- Carries the maker's name, serial number and electrical rating (400 V, 750 W) of a lathe turret, and must stay on for the machine's life.
- Place: a level surface on top of the iron housing, 63 mm along the turret's axis and 124 mm across it.
- Datum: the middle of that surface. Four holes of 2 mm, 6 mm deep, lie 21 mm either way along the axis and 51 mm either way across it.
- Load: none but wiping and falling chips.
- Surroundings: coolant and oil.
- Quantity: 500 a year.

Coolant and wiping rags are what this plate has to outlast. Aluminium 5052-H32 sheet, 1 mm thick, does not rust. Laser cutting gives outline and holes in one setting, with no punch to pay for at 500 a year.

- At 50 x 110 mm it leaves 6.5 mm free along the axis and 7 mm across at each edge of its surface.
- The four holes are 2.2 mm, so 2 mm drive studs pass and grip only in the iron. They stand 4 mm from the edges, which leaves 2.9 mm of metal outside each hole and the middle free for the data.
- The corners are rounded to 3 mm, so that a rag does not catch on them.
- Adhesive under the plate keeps coolant from creeping in behind it.

The part in FreeCAD (millimetres):

```python
"""Rating plate."""

import FreeCAD as App
import Part
from FreeCAD import Vector


def mirrored(half):
    return half + [(-x, *rest) for x, *rest in reversed(half) if x]


PLATE_T = 1
RATING_PLATE = (50, 110, 3)
RIVETS = mirrored([(21, -51), (21, 51)])
RIVET_D = 2

width, height, radius = RATING_PLATE
plate = Part.makeBox(width, height, PLATE_T, Vector(-width / 2, -height / 2, 0))
corners = [e for e in plate.Edges if e.BoundBox.ZLength > PLATE_T / 2]
plate = plate.makeFillet(radius, corners)

holes = [
    Part.makeCylinder((RIVET_D + 0.2) / 2, PLATE_T, Vector(x, y, 0))
    for x, y in RIVETS
]

result = plate.cut(holes)
Part.show(result)
```
